Job: close each end of a magnet rotor and give the balancer somewhere to add weight. Two per motor, 12,000 a year.

The ring sits on a steel shaft, 35.06 h6, against the end of the rotor's sheet pack. It must stay put by itself at 100 °C and 4,000 rpm. The pack is 56 mm across, with magnets on it out to 64. The ring must not lead their flux round the end. Four pegs, 2 mm across and 0.2 high, may stand out of the pack at radius 24.5, at 45, 135, 225 and 315°. The rotor is passed through a 66 mm stator bore at assembly. Correction is by putty, which must not fly out.

A magnetic ring would short the magnets at their ends, so it is austenitic stainless, 304, 3 mm thick. Blanking gives the outline and holes. The bore is left with stock and then bored to 35 H6, because a stamped edge would not hold the press fit.

On the 35.06 h6 shaft that fit is 0.028 to 0.06 mm tight. Stainless grows more than the shaft, by about 0.015 at 100 °C, and pressing on flattens the roughness of bore and shaft by about 0.008 at Rz 6 and 4 µm. With H7 the loosest pair would be 0.019 tight when cold and have only about 0.004 left at 100 °C, less than the flattening takes, so the ring could come free. H6 is at most 0.016 over size. Its loosest pair keeps about 0.005 at 100 °C, which still holds the 48 g ring with over 300 N. The ring's grip is to be tested hot.

The outside is 63 mm: it backs the magnets nearly to their full height and passes the stator with 1.5 mm a side.

Eight holes of 4.5 mm at radius 24.5 take putty every 45°. Their walls hold it against the spin. Four of them also clear the pegs, so the ring lies flat on the pack.

The model, in CadQuery:

```python
"""Balance ring."""

import cadquery as cq

POLES = 8
ROTOR_BORE = 35  # H6, so that the ring stays tight at 100 C
RING_D, RING_T, RING_HOLE_D, RING_HOLE_R = 63, 3, 4.5, 24.5


result = (
    cq.Workplane("XY")
    .circle(RING_D / 2)
    .circle(ROTOR_BORE / 2)
    .extrude(RING_T)
    .faces(">Z")
    .workplane(origin=(0, 0, RING_T))
    .polarArray(RING_HOLE_R, 0, 360, POLES)  # take the balancing putty
    .hole(RING_HOLE_D)
)
```
